This member closes the front of a palletizing robot's welded floor frame. Measure from the middle of its front face. Two side rails of 90 x 90 mm square tube run back from it at right angles, with their outer faces at 450 mm left and right. A 5 mm steel deck, 900 mm wide, is welded on top, 90 mm above the floor. Two anchor brackets, 90 mm wide and 55 mm high, are welded to the front face at 300 mm left and right, level with the underside. Their floor bolts stand 46 mm in front of the face. When the arm brakes hard, each bracket pulls up with about 310 N. The hall is dry but dusty, and the frame's front corners are in view. We need 200 a year.

The rail has to close two corners, carry the deck's edge and give the brackets a flat face. Square tube of 90 x 90 x 4 mm matches the side rails' height, so the deck lies flat on all three.

Both ends are sawn at 45°. The front side is 900 mm long and the back 720. A square cut would leave an open tube end at each front corner, which would need a cap to keep dust out; the mitre closes both tubes with one weld.

The bracket's pull acts 91 mm from the tube's axis: 310 N × 0.091 m = 28 N m of twist. In a closed tube with 4 mm walls that is about 0.5 MPa, so strength doesn't set the wall. Four millimetres is close to the 5 mm deck, and both take the same fillet weld. Sawing is the only step before welding, and the mitred edges stay sharp because they are welded over.

The part in FreeCAD (millimetres):

```python
"""Front rail. The origin is the middle of the tube, 45 mm behind the front face: x runs along the rail, the front face is y = -45 and the underside z = -45."""

import FreeCAD as App
import Part
from FreeCAD import Vector

SPINE_HALF = 450
RAIL = 90
RAIL_WALL = 4
RAIL_CORNER = 6


def rounded_bar(w, h, corner, length):
    """Solid bar along x, about its middle, with its long edges rounded."""
    bar = Part.makeBox(length, w, h, Vector(-length / 2, -w / 2, -h / 2))
    long_edges = [e for e in bar.Edges if e.BoundBox.XLength > length / 2]
    return bar.makeFillet(corner, long_edges)


def box_tube(w, h, wall, corner, length):
    """Rectangular tube along x, about its middle: w along y, h along z."""
    outer = rounded_bar(w, h, corner, length)
    inner = rounded_bar(w - 2 * wall, h - 2 * wall, corner - wall, length)
    return outer.cut(inner)


def base_tube(length, w=RAIL):
    return box_tube(w, RAIL, RAIL_WALL, RAIL_CORNER, length)


length = 2 * SPINE_HALF

# 45 degree mitres, the front face keeps the full length
middle = length / 2 - RAIL / 2
outline = Part.makePolygon([
    Vector(-middle - RAIL, -RAIL, -RAIL),
    Vector(middle + RAIL, -RAIL, -RAIL),
    Vector(middle - RAIL, RAIL, -RAIL),
    Vector(-middle + RAIL, RAIL, -RAIL),
    Vector(-middle - RAIL, -RAIL, -RAIL),
])
mitred = Part.Face(outline).extrude(Vector(0, 0, 2 * RAIL))

# the tube starts overlong and is trimmed to the mitres
rail = base_tube(length + 2 * RAIL).common(mitred)

result = rail
Part.show(result)
```
